The first gear of a servo's reduction sits on the motor shaft and drives a steel wheel.

From the motor's front face, the shaft is 1.5 mm in diameter up to 1.4 mm. It then steps down to a knurled end, 1.23 mm over the crests, that finishes at 3.7 mm. The wheel has 48 teeth of module 0.3, 20° pressure angle and a profile shift of -0.5. Its axis is 8.55 mm from the shaft, and its teeth lie from 2.35 to 3.35 mm. The chamber round the pinion is 4.9 mm across at its narrowest and 5.2 mm high.

The motor stalls at 14.2 mN·m and runs unloaded at 20,000 rpm, in grease. The pinion must never slip on the shaft. Make 20,000 a year.

The centre distance fixes the tooth count: 2 × 8.55 / 0.3 - 48 = 9. Nine teeth would be undercut, so the profile is shifted by +0.5, which also balances the wheel's -0.5.

With that shift, full-height teeth would end in an edge about 0.02 mm wide. I top them by 0.15 module to 3.51 mm diameter, which leaves a land of 0.1 mm.

The tooth load is only 14.2 / 1.35 = 10.5 N, so free-cutting brass is enough. It is turned from bar and hobbed over its full 2.3 mm, which is also the length of the knurled shaft end. The 1.2 mm bore is held to +0.02 mm, so the harder knurl always bites by at least 0.01 mm on the diameter. Between bore and tooth roots 0.52 mm of brass remains.

The model, in CadQuery:

```python
"""Motor pinion; Z = 0 is its end at the shaft's step, 1.4 mm from the motor's front face, and +Z points away from the motor."""

import math
import cadquery as cq

TEETH, MODULE, SHIFT, THINNED, TOPPED = 9, 0.3, 0.5, 0.02, 0.15
PRESSURE_ANGLE, ROOT_FILLET = 20, 0.25
MOTOR_PINION_L = 2.3
MOTOR_PINION_BORE = 1.2

TIP_D = MODULE * (TEETH + 2 + 2 * (SHIFT - TOPPED))
ROOT_D = MODULE * (TEETH - 2.5 + 2 * SHIFT)


def polar(r, angle):
    return r * math.cos(angle), r * math.sin(angle)


def half_tooth(r):
    """Half the angle that a tooth spans at radius r; below the base circle the flank is radial."""
    a = math.radians(PRESSURE_ANGLE)
    b = math.acos(min(1, MODULE * TEETH / 2 * math.cos(a) / r))
    thickness = math.pi / 2 + 2 * SHIFT * math.tan(a) - THINNED / MODULE
    return thickness / TEETH + math.tan(a) - a - math.tan(b) + b


def teeth():
    """Involute outline with round roots, and a tooth on +X."""
    root, tip, pitch = ROOT_D / 2, TIP_D / 2, math.tau / TEETH
    foot = root + ROOT_FILLET * MODULE
    radii = [foot + (tip - foot) * k / 5 for k in range(6)]
    outline = cq.Workplane("XY").moveTo(*polar(foot, -half_tooth(foot)))
    for n in range(TEETH):
        rise, fall = ([polar(r, n * pitch + side * half_tooth(r)) for r in radii] for side in (-1, 1))
        next_foot = polar(foot, (n + 1) * pitch - half_tooth(foot))
        outline = (
            outline.spline(rise[1:], includeCurrent=True)
            .threePointArc(polar(tip, n * pitch), fall[-1])
            .spline(fall[-2::-1], includeCurrent=True)
            .threePointArc(polar(root, (n + 0.5) * pitch), next_foot)
        )
    return outline.close()


result = (
    teeth()
    .extrude(MOTOR_PINION_L)
    .faces(">Z")
    .workplane(origin=(0, 0, 0))
    .hole(MOTOR_PINION_BORE)
)
```
